A fixed rod of 11.94 mm diameter runs across a breaker's mechanism between two side frames. In the middle it carries a swinging plate with a 4 mm kicker plate on each side. Those plates must stay central, but must not be clamped.

Please design the piece that fills the space on each side. Measured from the middle of the rod, the kicker's outer face is at 7.2 mm and the frame's inner face at 56 mm. Spring hooks come as close as 11.5 mm to the rod's centre. The cranks' insulating shields, which lie 7.6 to 9.1 mm from the middle, come within 8 mm of it when the opening contacts have pressed their rubber buffers right in. The end load is only what it takes to keep the plates from wandering. Two per breaker make 4,000 a year.

The space is 48.8 mm long, and the plates must stay free, so the spacer is 48.6 mm long and leaves 0.2 mm of end play.

A plain tube does this with no machining beyond the saw cut. I choose precision tube in S235, 15 mm outside with a 1.2 mm wall. Its 12.6 mm bore slips over the 11.94 mm rod without needing a fit. Its 7.5 mm radius stays 4 mm clear of the passing spring hooks. The crank shields come nearer: they clear it by 0.5 mm, or 0.17 mm if the tube has shifted toward them by its 0.33 mm of slack on the rod, so the tube must not be any thicker outside.

The ring-shaped end has 52 mm² to bear on the kicker, ample for a light side load. Grooves and clips on the rod would also locate the plates, but they would add turning to a hardened rod and more pieces to fit.

The model, in build123d:

```python
"""Sleeve."""

from build123d import *

THICK = 6
THIN = 4
PLAY = 0.2
PAIR_X = THICK / 2 + PLAY
FRAME_X = 56
SLEEVE = 15
SPACER_WALL = 1.2
CUT = Mode.SUBTRACT
steps = [(SLEEVE, FRAME_X - PAIR_X - THIN - PLAY)]
bore = SLEEVE - 2 * SPACER_WALL
start = 0

with BuildPart() as part:
    for d, length in steps:
        with BuildSketch(Plane.XY.offset(start)):
            Circle(d / 2)
            if bore:
                Circle(bore / 2, mode=CUT)
        extrude(amount=length)
        start += length

result = part.part
```
